- Holds a belt pulley against the shoulder of a vertical spindle, from below.
- Datum: the pulley's lower face, measured downward.
- Spindle: M12 x 0.75 external thread, ending at 3.
- Pulley: aluminium, bore 12.03. A slot for the drive pin runs through its hub and reaches 7.8 from the axis.
- Housing: a recess 30 across, from 3.7 to 4.7. The nut turns above it at up to 120 rpm and must not touch.
- Load: a preload spring pushes the pulley down with 30 N. The pin carries the torque.
- Service takes the housing off and reaches the nut from below with an ordinary spanner.
- Clean room, 5 to 40 °C, no loose particles. 300 a year.

There are 4.7 mm between pulley and housing, and a standard thin M12 nut is already 6 high. So this one is made: sawn from stainless 303 hexagon bar, then bored, threaded and chamfered on the lathe. The bar brings the spanner flats with it. Tumbling takes off the burrs, and passivation leaves no coating to flake.

- **Height:** 3, which ends level with the spindle and stays 1.7 off the recess's floor. At 0.75 pitch that is four turns of thread, ample for 30 N.
- **Across flats:** 18. The bearing face is 17.9 across, so it reaches 1.15 past the pin's slot and presses on unbroken metal all round. The corners sweep 20.8, so the whole nut stays over the 30 recess.
- **Chamfers:** both ends have them, so either face can go against the pulley.
- **Locking:** a plain thread can work loose as the spindle starts and stops, and the nut would then let the pulley down. So it is fitted with thread locker, of a grade that hand tools undo.

CAD program (build123d, mm):

```python
"""Locknut. Clamps the pulley to the spindle's shoulder; the wave washer alone sets the preload."""

import math
from build123d import *

hub_bore = 12
nut_af = 18
nut_h = 3


def turned(*profile, mode=Mode.ADD):
    """Revolves a closed profile of (diameter, z) about z."""
    with BuildSketch(Plane.XZ) as section:
        with BuildLine():
            Polyline([(d / 2, z) for d, z in profile], close=True)
        make_face()
    revolve(section.sketch.faces(), Axis.Z, mode=mode)


def hexagon(af, z0, z1, mode=Mode.ADD):
    with BuildSketch(Plane.XY.offset(z0)) as section:
        RegularPolygon(af / 2, 6, major_radius=False)
    extrude(section.sketch, z1 - z0, mode=mode)


def chamfered_hexagon(af, z0, z1):
    """The first feature of a nut or fitting."""
    over = af * 1.2
    drop = (over - af) / 2 * math.tan(math.radians(30))
    hexagon(af, z0, z1)
    turned((0, z0), (af - 0.1, z0), (over, z0 + drop), (over, z1 - drop), (af - 0.1, z1), (0, z1), mode=Mode.INTERSECT)


with BuildPart() as nut:
    chamfered_hexagon(nut_af, 0, nut_h)
    Hole(hub_bore / 2)

result = nut.part
```
